Long leads, up to 11 mm thick, must pass over each wheel drive of a warehouse robot without touching anything that moves. This part carries them. Distances are outward from the frame wall's inner face, heights from the floor. The wall is 8 mm thick; its flat top edge is 172 high, with two M4 threads 50 mm apart in the middle of its thickness. The drive motor below rises to 138 at the end of its travel. A rocking arm stands from 96 mm outward and reaches higher than the motor. The lift's guard comes down to 182. The leads must be tied down. Indoors, 600 a year.

The wall's top edge has the threads, so the part hangs from it as a trough. A strip 80 mm wide of 2 mm S235 is laser-cut and bent three times: a flange on the wall, a drop, a floor and a lip.

The floor's underside is 143 high, 5 mm above the motor at its highest. The lip's outer face is 93 mm out, 3 clear of the arm. That leaves a channel 74 mm wide, and the lip, 19 mm above the floor, keeps leads away from the arm. The flange's top is at 174; with 4 mm screw heads it ends 4 below the lowered guard.

Two 4.5 mm holes take the screws. Six slots of 8 x 4 in the floor, in two rows of three, take the cable ties. A tie needs a slot on each side of what it holds, so the leads are bundled in the 36 mm between the outer slots, not laid along the drop or the lip.

The model, in FreeCAD:

```python
"""Cable shelf. A trough that hangs from a side wall's crest. It carries the leads over the wheel drive and well under the guard. Its y points outward from the robot's middle, so that the wall's inner face lies at y = 150; its z is the height from the floor."""

import FreeCAD as App
import Part
from FreeCAD import Vector

WALL_X = 150
WALL_T = 8
WALL_CREST = 172
CABLE_SHELF_X = (146, 166, 242)
CABLE_SHELF_W = 80
CABLE_SHELF_Z = 144
CABLE_SHELF_LIP = 20
CABLE_SHELF_T = 2
CABLE_SHELF_PITCH = 50
CLEAR = {3: 3.4, 4: 4.5, 5: 5.5, 6: 6.6, 8: 9, 10: 11}
SIDES = (1, -1)

WALL_MID = WALL_X + WALL_T / 2


def folded(points, thickness, width):
    """A strip along x, bent at right angles through (y, z) points of its middle with an inner radius of one thickness."""
    axis = Vector(1, 0, 0)
    middle = [Vector(-width / 2, y, z) for y, z in points]
    bend = 1.5 * thickness
    sides, starts, ends = [], [], []
    for s in SIDES:
        shift = s * thickness / 2
        here = middle[0] + axis.cross((middle[1] - middle[0]).normalize()) * shift
        starts.append(here)
        edges = []
        for a, b, c in zip(middle, middle[1:], middle[2:]):
            u = (b - a).normalize()
            v = (c - b).normalize()
            centre = b + (v - u) * bend
            radius = bend - shift * axis.dot(u.cross(v))
            first = centre - v * radius
            last = centre + u * radius
            edges.append(Part.LineSegment(here, first).toShape())
            edges.append(Part.Arc(first, centre + (u - v).normalize() * radius, last).toShape())
            here = last
        end = middle[-1] + axis.cross((middle[-1] - middle[-2]).normalize()) * shift
        edges.append(Part.LineSegment(here, end).toShape())
        ends.append(end)
        sides.append(edges)
    end_cap = Part.LineSegment(ends[0], ends[1]).toShape()
    start_cap = Part.LineSegment(starts[1], starts[0]).toShape()
    profile = Part.Face(Part.Wire(sides[0] + [end_cap] + sides[1][::-1] + [start_cap]))
    return profile.extrude(Vector(width, 0, 0))


def slot(x, y, length, width, height):
    r = width / 2
    c = length / 2 - r
    a, b = Vector(x - c, y - r, 0), Vector(x + c, y - r, 0)
    d, e = Vector(x + c, y + r, 0), Vector(x - c, y + r, 0)
    outline = Part.Wire([
        Part.LineSegment(a, b).toShape(),
        Part.Arc(b, Vector(x + c + r, y, 0), d).toShape(),
        Part.LineSegment(d, e).toShape(),
        Part.Arc(e, Vector(x - c - r, y, 0), a).toShape(),
    ])
    return Part.Face(outline).extrude(Vector(0, 0, height))


def tie_slots():
    mid = sum(CABLE_SHELF_X[1:]) / 2
    return [slot(s * CABLE_SHELF_PITCH / 2, mid + dy, 8, 4, WALL_CREST) for s in SIDES for dy in (-20, 0, 20)]


(root, inner, outer), top = CABLE_SHELF_X, WALL_CREST + CABLE_SHELF_T / 2
shelf = folded([(root, top), (inner, top), (inner, CABLE_SHELF_Z), (outer, CABLE_SHELF_Z), (outer, CABLE_SHELF_Z + CABLE_SHELF_LIP)], CABLE_SHELF_T, CABLE_SHELF_W)
holes = [
    Part.makeCylinder(CLEAR[4] / 2, 2 * CABLE_SHELF_T, Vector(s * CABLE_SHELF_PITCH / 2, WALL_MID, top - CABLE_SHELF_T))
    for s in SIDES
]
shelf = shelf.cut(tie_slots() + holes)

result = shelf
Part.show(result)
```
